The one-piece outer ring of a crossed roller bearing is filled through a radial hole, and this part closes that hole and completes the raceway. Measured from the bearing's axis, the ring runs from 43 to 55 mm radius; the hole is 7.5 mm wide, opening to 8.5 mm from 51.7 mm outward; the raceway is a 90 degree groove for 5 mm rollers on an 85 mm circle; and a 3 mm dowel, parallel to the axis, crosses the hole at 49.5 mm radius. A passing roller can carry about 640 N, grease must not leak past a 7 × 1 mm O-ring, nothing may stand out of the ring, and the part must come out again for a rebuild; 5,000 are needed a year.

Rollers cross the joint on every turn, so this piece gets the ring's own kind of steel: 100Cr6, turned from bar, hardened and ground.

Depth matters most, as a proud edge would knock. An 8.45 mm head stops on the ring's shoulder, and the ground flanks lie 0.005 mm deeper than the nominal groove, so each roller is handed over rather than hit. That holds only in a matched pair: the ring's shoulder is placed within 0.03 mm, six times this relief, so the underside of each plug's head is ground to suit its ring, and the two stay together. A 1 mm slot at the groove's root gives the wheel run-out.

The body is 7.49 mm, a close fit in its hole. The dowel stops both turning and withdrawal. The O-ring sits in the head, outboard of the dowel's hole, so it never crosses that edge on the way in; its groove gives 25% squeeze. The outer end lies 0.3 mm below the ring's surface at its middle and has an M2 thread for a handle that sets, turns and pulls the plug.

The part in build123d (millimetres):

```python
"""Loading plug. Lies along x, with the origin on the bearing's axis; its inner end completes the outer raceway."""

import math
from build123d import *

BREAK = 0.3
DRILL_POINT = 140
TAP_DRILL = {2: 1.6, 3: 2.5, 4: 3.3}
RING_D = 110
RACE_D = 85
RING_GAP = 1
ROLLER_D = 5
RELIEF_WIDTH = 1
PLUG_D = 7.5
PLUG_PLAY = 0.01
PLUG_SUNK = 0.3
PLUG_HEAD_D, PLUG_HEAD_LENGTH, PLUG_HEAD_PLAY = 8.5, 3, 0.05  # the head stops on a shoulder in the ring
PLUG_RELIEF = 0.005  # its piece of the raceway lies flush, or up to twice this behind the ring's
PLUG_RUN_OUT = 0.55  # the depth of its grinding relief
PLUG_O_RING = 7
PLUG_GROOVE_WIDTH = 1.4
PLUG_THREAD, PLUG_THREAD_DEPTH, PLUG_DRILL_DEPTH = 2, 2, 2.6  # for the handle that sets, turns and pulls the plug
DOWEL_D = 3
DOWEL_CIRCLE = 99
RACE_REACH = ROLLER_D / math.sqrt(2)  # from the rollers' circle to the root of a 90 degree groove
OUTER_RING_BORE = RACE_D + RING_GAP
PLUG_END = RING_D / 2 - PLUG_SUNK
PLUG_SHOULDER, PLUG_GROOVE_AT = PLUG_END - PLUG_HEAD_LENGTH, PLUG_END - PLUG_HEAD_LENGTH / 2


def outline(corners):
    """Points (radius, z) through corners (diameter, z) or (diameter, z, chamfer)."""
    spots = [Vector(corner[0] / 2, corner[1]) for corner in corners]
    points = []
    for k, (corner, spot) in enumerate(zip(corners, spots)):
        if len(corner) == 2:
            points.append(spot)
        else:
            points += [spot + (spots[n % len(spots)] - spot).normalized() * corner[2] for n in (k - 1, k + 1)]
    return [(point.X, point.Y) for point in points]


def section(corners, fillets=()):
    """The half section of a turned piece; fillets are (diameter, z, radius)."""
    with BuildSketch(Plane.XZ) as half:
        with BuildLine():
            Polyline(outline(corners), close=True)
        make_face()
        for d, z, radius in fillets:
            fillet(half.vertices().sort_by_distance((d / 2, z, 0))[0], radius)
    return half.sketch


def tapped_hole(thread, depth, drill_depth):
    """Goes down from z = 0, and ends in the drill's point."""
    drill = TAP_DRILL[thread]
    point = drill / 2 / math.tan(math.radians(DRILL_POINT / 2))
    with BuildPart() as hole:
        revolve(section([(0, 0), (thread, 0), (thread, -depth), (drill, -depth), (drill, -drill_depth), (0, -drill_depth - point)]), Axis.Z)
    return hole.part


reach = RACE_REACH + PLUG_RELIEF
body, head = PLUG_D - PLUG_PLAY, PLUG_HEAD_D - PLUG_HEAD_PLAY
thread = Pos(PLUG_END, 0) * Rot(0, 90, 0) * tapped_hole(PLUG_THREAD, PLUG_THREAD_DEPTH, PLUG_DRILL_DEPTH)
with BuildPart() as plug:
    with BuildSketch(Plane.YZ.offset(PLUG_SHOULDER)):
        Circle(body / 2)
    extrude(amount=OUTER_RING_BORE / 2 - PLUG_SHOULDER)
    with BuildSketch(Plane.YZ.offset(PLUG_SHOULDER)):
        Circle(head / 2)
    extrude(amount=PLUG_HEAD_LENGTH)
    ends = plug.faces().filter_by(Axis.X).sort_by(Axis.X)
    chamfer(ends[0].edges() + ends[-1].edges(), BREAK)
    with BuildSketch(Plane.YZ.offset(PLUG_GROOVE_AT)):
        Circle(PLUG_HEAD_D / 2)
        Circle(PLUG_O_RING / 2, mode=Mode.SUBTRACT)
    extrude(amount=PLUG_GROOVE_WIDTH / 2, both=True, mode=Mode.SUBTRACT)
    add(thread, mode=Mode.SUBTRACT)
    revolve(section([(RACE_D, -reach), (RACE_D + 2 * reach, 0), (RACE_D, reach)]), Axis.Z, mode=Mode.SUBTRACT)
    with Locations((RACE_D / 2, 0)):
        Box(2 * (RACE_REACH + PLUG_RUN_OUT), PLUG_D, RELIEF_WIDTH, mode=Mode.SUBTRACT)
    with Locations((DOWEL_CIRCLE / 2, 0)):
        Hole(DOWEL_D / 2)

result = plug.part
```
